In a drone's stabilised camera mount, this part turns with the roll motor and holds the camera on its pitch axis. Take the crossing of the two axes as datum: the roll motor's 14 mm face is 14.7 mm behind it, with M1.4 threads 4.5 mm above and below centre and a hollow shaft for leads. Two 2.1 mm pegs on the motor's carrier, 10.5 mm above the roll axis and 4.3 mm to either side, end 13.4 mm behind the datum; they stop this part 3 degrees beyond its roll of 32.5 degrees either way. The camera between the arms is 22.4 mm wide and sweeps 11 mm behind the pitch axis; on its left is a pitch motor, 14 mm across and 6 mm long with a 5.4 mm hub, held by a screwed outer cap, and on its right a 3 mm pin in a 3 x 7 x 3 mm ball bearing under a similar cap, from which a 1.8 mm stop finger reaches the camera 4.9 mm ahead of and 3.4 mm below the axis. The camera weighs 9 g, the motors give 5 mN m at most, and any flexing shows in the picture; 50,000 a year, used outdoors.

The loads are tiny, so stiffness and alignment decide. I choose nylon with 30% glass and mould the yoke in one piece, so that one tool lines up both drums.

Each arm is a hollow drum of 8.7 mm radius that tapers back to a 1.5 mm rear plate. Its rim makes the arm much stiffer in bending than a flat fork. The drum is open on its outer side, though, and a cap on one screw closes it only in part, so it resists twist less than a closed box would. The gap between the drums is 23 mm at its narrowest, 0.3 mm clear of the camera on each side, and the plate lies 2.2 mm behind the camera's sweep.

The left pocket is 6.25 mm deep and takes the motor from outside. The right drum has a raised seat for the bearing, bored 7.1 mm to leave room for adhesive. Both have a pilot boss for the cap's screw, behind the motor's space. Windows in the inner walls let through the motor hub, the camera's pin, the leads and the stop finger.

The rear plate has a 14 mm disc to match the roll motor, with two screw holes and a 5.4 mm hole for leads. The plate's upper edge, 5 mm above the axis at the pegs' ends, meets them at 35.5 degrees of roll. The mould opens fore and aft, and a slide from each side hollows the drums.

The part in build123d (millimetres):

```python
"""Roll yoke."""

import math
from build123d import *

DRAFT = 1.0
BOSS_DRAFT = 0.8
DEEP_DRAFT = 0.6
SMALL = dict(d=1.4, pilot=1.1, clear=1.6, head=3.1, boss=3.2)
M14_CLEAR = 1.6
BOND = 0.1  # room for adhesive, on the diameter
LEAD_IN = 0.3
G_MOTOR_D = 14
G_BORE = 3.2
G_PITCH = 9
G_HUB_D = 5.4
LEAD_WAY = 5.4
DRUM_R = 8.7
DRUM_IN = 11.5
DRUM_OUT = 18.9
YOKE_BACK, YOKE_PLATE, YOKE_HALF = 14.7, 1.5, 4.6
DRUM_SCREW, DRUM_WINDOW = (10.3, -1.6), (11.6, 1.9)
PITCH_FINGER = (6, 215)
PITCH_FINGER_D = 1.8
BEARING = (3, 7, 3)
ACROSS_X = Plane.YZ  # sketches in (y, z), built along x
ALONG_Y = Plane(origin=(0, 0, 0), x_dir=(1, 0, 0), z_dir=(0, -1, 0))  # sketches in (x, z), built along -y


def tan(degrees):
    return math.tan(math.radians(degrees))


def polar(r, degrees):
    return r * math.cos(math.radians(degrees)), r * math.sin(math.radians(degrees))


def outline(points, z=0.0, plane=Plane.XY):
    """A closed outline through corners (x, y) or (x, y, radius)."""
    corners = []
    for before, here, after in zip([points[-1], *points], points, [*points[1:], points[0]]):
        p, r = Vector(*here[:2], z), here[2] if len(here) > 2 else 0
        a, b = ((Vector(*q[:2], z) - p).normalized() for q in (before, after))
        half = math.radians(a.get_angle(b)) / 2
        corners.append((p + a * (r / math.tan(half)), p + (a + b).normalized() * (r / math.sin(half) - r), p + b * (r / math.tan(half))) if r else (p,))
    corners = [[plane.from_local_coords(p) for p in corner] for corner in corners]
    edges = []
    for corner, following in zip(corners, [*corners[1:], corners[0]]):
        if len(corner) == 3:
            edges.append(Edge.make_three_point_arc(*corner))
        edges.append(Edge.make_line(corner[-1], following[0]))
    return Wire(edges)


def inset(points, d):
    """The same outline, d further in."""
    turn = math.copysign(1, sum(a[0] * b[1] - a[1] * b[0] for a, b in zip(points, [*points[1:], points[0]])))
    moved = []
    for before, here, after in zip([points[-1], *points], points, [*points[1:], points[0]]):
        a, b = (Vector(q[0] - p[0], q[1] - p[1]).normalized() for p, q in ((before, here), (here, after)))
        shift = Vector(-a.Y - b.Y, a.X + b.X) * (turn * d / (1 + a.dot(b)))
        r = here[2] if len(here) > 2 else 0
        moved.append((here[0] + shift.X, here[1] + shift.Y, max(r - d * math.copysign(1, turn * a.cross(b).Z), 0.2) if r else 0))
    return moved


def both(half):
    """A half outline and its image in x = 0."""
    return [*half, *[(-p[0], *p[1:]) for p in reversed(half)]]


def lofted(levels, plane=Plane.XY, ruled=True):
    """A solid through outlines, each given with its height."""
    return Solid.make_loft([outline(points, z, plane) for z, points in levels], ruled)


def slab(points, z0, z1, draft=DRAFT, plane=Plane.XY):
    """An outline extruded from z0 to z1; it narrows by its draft."""
    if not draft:
        return Solid.extrude(Face(outline(points, z0, plane)), plane.z_dir * (z1 - z0))
    return lofted([(z0, points), (z1, inset(points, abs(z1 - z0) * tan(draft)))], plane)


def peg(at, z0, z1, d, draft=DRAFT, plane=Plane.XY):
    """A round peg or core pin, d across at z1; it widens toward its root z0."""
    foot = Plane(plane.from_local_coords((*at, z0)), x_dir=plane.x_dir, z_dir=plane.z_dir * math.copysign(1, z1 - z0))
    height = abs(z1 - z0)
    return Solid.make_cone(d / 2 + height * tan(draft), d / 2, height, foot) if draft else Solid.make_cylinder(d / 2, height, foot)


def flare(at, mouth, way, d, plane=Plane.XY, size=LEAD_IN):
    """The lead-in of a bore, or the chamfered end of a post, that runs from mouth toward way."""
    return peg(at, mouth, mouth + way * size, d, 45, plane)


def cut(tools):
    add(tools, mode=Mode.SUBTRACT)


def pilots(places, mouth, end, screw, plane=Plane.XY):
    """Cored holes for thread-forming screws; the deep ones taper."""
    depth = abs(end - mouth)
    draft = BOSS_DRAFT * (depth > 4.65)
    return [peg(at, mouth, end, screw["pilot"] + (5 - 2 * depth) * tan(draft), draft, plane) for at in places]


def holes(places, z0, z1, d, plane=Plane.XY):
    return [peg(at, z0, z1, d, 0, plane) for at in places]


G_HOLES_UPRIGHT = [(0, G_PITCH / 2), (0, -G_PITCH / 2)]


def teardrop(less=0.0):
    """The side view of a drum and its arm, in (y, z)."""
    lean = math.asin(DRUM_R / math.hypot(YOKE_BACK, YOKE_HALF)) - math.atan2(YOKE_HALF, YOKE_BACK)
    r, back = DRUM_R - less, YOKE_BACK - less
    touch = Vector(r * math.sin(lean), r * math.cos(lean))
    corner = Vector(back, touch.Y - (back - touch.X) * math.tan(lean))
    flip = lambda p: Vector(p.X, -p.Y)
    return Wire([Edge.make_three_point_arc(touch, (-r, 0), flip(touch)), Edge.make_line(flip(touch), flip(corner)), Edge.make_line(flip(corner), corner), Edge.make_line(corner, touch)])


def drum(x0, x1, less0=0.0, less1=0.0):
    return Solid.make_loft([ACROSS_X.offset(x) * teardrop(less) for x, less in ((x0, less0), (x1, less1))], True)


def yoke_gap():
    """The room between the drums, in which the camera swings."""
    return slab(both([(DRUM_IN + 0.25, -DRUM_R - 1), (DRUM_IN, YOKE_BACK - YOKE_PLATE, 0.8)]), -15, 15, 0)


def drum_pocket(hand):
    return drum(hand * (DRUM_IN + 1.15), hand * DRUM_OUT, 1.25, 1.1)


def yoke_windows(hand):
    """The openings in a drum's inner wall: for the pitch axis and, on the left, for the leads; on the right, for the stop finger."""
    ends = hand * (DRUM_IN - 0.5), hand * (DRUM_IN + 1.3)
    at, d = (DRUM_WINDOW, G_BORE) if hand > 0 else (polar(*PITCH_FINGER), PITCH_FINGER_D + 0.3)
    return holes([(0, 0)], *ends, G_HUB_D + 1 if hand > 0 else 5.6, ACROSS_X) + holes([at], *ends, d, ACROSS_X)


_, ring, width = BEARING
inner = DRUM_IN + 1.15
with BuildPart() as yoke:
    add(drum(-DRUM_OUT, DRUM_OUT))
    cut(yoke_gap())
    add(peg((0, 0), -YOKE_BACK, YOKE_PLATE - YOKE_BACK, G_MOTOR_D, 0, ALONG_Y))
    cut([drum_pocket(1), drum_pocket(-1)])
    add([peg(DRUM_SCREW, hand * (inner - 0.2), hand * DRUM_OUT, SMALL["boss"], DEEP_DRAFT, ACROSS_X) for hand in (1, -1)])
    cut(pilots([DRUM_SCREW], DRUM_OUT, inner, SMALL, ACROSS_X) + pilots([DRUM_SCREW], -DRUM_OUT, -inner, SMALL, ACROSS_X))
    add(peg((0, 0), -inner + 0.2, -inner - width, ring + 2.4, DRAFT, ACROSS_X))  # seat of the idler bearing
    cut(holes([(0, 0)], -inner, -DRUM_OUT, ring + BOND, ACROSS_X) + [flare((0, 0), -inner - width, 1, ring + BOND, ACROSS_X)] + yoke_windows(1) + yoke_windows(-1))
    cut(holes(G_HOLES_UPRIGHT, -YOKE_BACK, -YOKE_BACK + YOKE_PLATE, M14_CLEAR, ALONG_Y) + holes([(0, 0)], -YOKE_BACK, -YOKE_BACK + YOKE_PLATE, LEAD_WAY, ALONG_Y))

result = yoke.part
```
